This part is the backbone of a 90 mm racing quadcopter; everything else bolts to it. Take the centre as datum, with the front toward −y.

- Motors stand at (±31.8, ±31.8) mm, each on four M2 screws on a 9 mm circle. A shaft clip 4 mm across turns below each seat. A propeller guard with a 1 mm thick, 14 mm hub lies under each motor. The M2 x 5 motor screws come from below and need 2 mm or more of thread.
- Posts 3.5 mm across stand 23.5 mm to the left, right and rear, on M2 x 6 screws.
- Circuit boards use M2 at 20, 16 or 15 mm square.
- A 60 x 18 x 14 mm battery hangs below and is changed without tools.

Each motor lifts 1.2 N. A crash puts 12 N downward at a guard's rim, 74.3 mm from the centre on a diagonal. Aim for 11 g or less. We build 1,000 a year, with no budget for press tools.

With no press tool allowed, I laser-cut the plate from 7075-T6 sheet. At 1.5 mm thick it leaves the motor screws 5 − 1 − 1.5 = 2.5 mm of thread.

Diagonal arms 3 mm wide run to 14 mm motor pads. One arm alone would see 12 × (74.3 − 17.5) / 1.125 ≈ 600 MPa in the crash, above the alloy's yield of about 500. A square rim of 3 mm struts, a thin cross and curved webs therefore share the load. The estimated peak is 250 MPa, to be tested.

Blends of 2.5 mm ease the pads and lugs into the rim. The arms widen to 5.6 mm at the board holes, which leaves 1.7 mm at each side of a hole. Short slots serve both the 15 and 16 mm patterns.

Slots of 4.4 x 2 mm at the cross's ends and in the lugs take a battery band. Each pad has a 4.5 mm hole for the shaft clip. Two narrow tabs stand at the rear.

The part in build123d (millimetres):

```python
"""Base plate."""

import math
from build123d import *

wheelbase = 90
motor_offset = wheelbase / 2 * math.cos(math.radians(45))
motor_angles = (45, 135, 225, 315)
motor_pcd = 9
motor_holes = 4
seat_d = 14
shaft_clear_d = 4.5
m2_clear_d = 2.2  # ISO 273 fine
standoff_offset = 23.5
plate_t = 1.5
rim_w = 3
arm_w = 3
cross_w = 2
web_r = 27.5  # the curved webs are concentric with the rotors
web_w = 2.2
corner_r = 0.8
blend_r = 2.5
boss_flat = 21  # where the cross meets each standoff boss
lug_angles = (0, 180, 270)
lug_end = 37.5
lug_end_w = 6.8
lug_root_w = 8.6
lug_slot = (4.4, 2)
lug_slot_offsets = (27.5, 35.4)
tab_x = 16.3
tab_w = 2.5
tab_end = 39.5
stack_large = 20
stack_small = (15, 16)  # board stacks at 15 x 15 and 16 x 16 share a slot
stack_pad_w = 5.6
centre_hole_d = 5


def polar(radius, angle):
    return radius * math.cos(math.radians(angle)), radius * math.sin(math.radians(angle))


motor_axes = [polar(wheelbase / 2, angle) for angle in motor_angles]


def turned(angles):
    """Places at the origin, with x along each angle."""
    return [Rot(0, 0, angle) for angle in angles]


def corners(sketch):
    """The vertices at which a sketch's outline breaks."""
    found = []
    for wire in sketch.wires():
        edges = wire.order_edges()
        found += [a @ 1 for a, b in zip(edges, [*edges[1:], edges[0]]) if (a % 1).get_angle(b % 0) > 1]
    return ShapeList(v for v in sketch.vertices() if any((Vector(v) - p).length < 1e-4 for p in found))


def base_plate_outline():
    """The truss with its windows, before holes and slots."""
    with BuildSketch() as truss:
        # curved webs between the lugs
        with Locations(motor_axes):
            Circle(web_r + web_w)
            Circle(web_r, mode=Mode.SUBTRACT)
        Rectangle(2 * motor_offset, 2 * motor_offset, mode=Mode.INTERSECT)
        # rim, motor pads and arms
        with PolarLocations(motor_offset, 4):
            Rectangle(rim_w, 2 * motor_offset)
        with Locations(motor_axes):
            Circle(seat_d / 2)
        with Locations(turned(motor_angles[:2])):
            Rectangle(wheelbase, arm_w)
            Rectangle(wheelbase - 2 * web_r - web_w, stack_pad_w)
        # cross, with a standoff boss at each end
        with PolarLocations(boss_flat / 2, 4):
            Rectangle(boss_flat, cross_w)
        with PolarLocations(boss_flat, 4):
            Rectangle(motor_offset - boss_flat, lug_root_w, align=(Align.MIN, Align.CENTER))
        # lugs and rear tabs
        with Locations(turned(lug_angles)):
            Polygon((motor_offset, -lug_root_w / 2), (lug_end, -lug_end_w / 2), (lug_end, lug_end_w / 2), (motor_offset, lug_root_w / 2), align=None)
        with Locations((tab_x, motor_offset), (-tab_x, motor_offset)):
            Rectangle(tab_w, tab_end - motor_offset, align=(Align.CENTER, Align.MIN))
        # blend pads and lugs into the rim, and round what is left for the cutter
        on_rim = [v for v in corners(truss) if math.isclose(max(abs(v.X), abs(v.Y)), motor_offset + rim_w / 2)]
        fillet([v for v in on_rim if abs(abs(v.X) - tab_x) > tab_w], blend_r)
        fillet(corners(truss), corner_r)
    return truss.sketch


def base_plate_holes():
    """Centres of the M2 clearance holes: motors, standoffs, lugs and the 20 mm stack."""
    motors = [(x + u, y + v) for x, y in motor_axes for u, v in (polar(motor_pcd / 2, 45 + 360 / motor_holes * i) for i in range(motor_holes))]
    standoffs = [polar(standoff_offset, 90 * i) for i in range(4)]
    lugs = [polar(motor_offset, angle) for angle in lug_angles]
    stack = [polar(stack_large / math.sqrt(2), angle) for angle in motor_angles]
    return motors + standoffs + lugs + stack


def base_plate_slots():
    """Slots for the battery's band and for the small stacks, and the large holes."""
    inner, outer = (size / math.sqrt(2) for size in stack_small)
    with BuildSketch() as slots:
        with PolarLocations(lug_slot_offsets[0], 4):
            SlotOverall(*lug_slot, rotation=90)
        with Locations(turned(lug_angles)), Locations((lug_slot_offsets[1], 0)):
            SlotOverall(*lug_slot, rotation=90)
        with PolarLocations((inner + outer) / 2, 4, start_angle=45):
            SlotCenterToCenter(outer - inner, m2_clear_d)
        with Locations(motor_axes):
            Circle(shaft_clear_d / 2)
        Circle(centre_hole_d / 2)
    return slots.sketch


outline, slots = base_plate_outline(), base_plate_slots()
with BuildPart() as plate:
    extrude(outline, amount=plate_t, dir=(0, 0, 1))
    extrude(slots, amount=plate_t, dir=(0, 0, 1), mode=Mode.SUBTRACT)
    with Locations(Plane.XY.offset(plate_t)), Locations(base_plate_holes()):
        Hole(m2_clear_d / 2)

result = plate.part
```
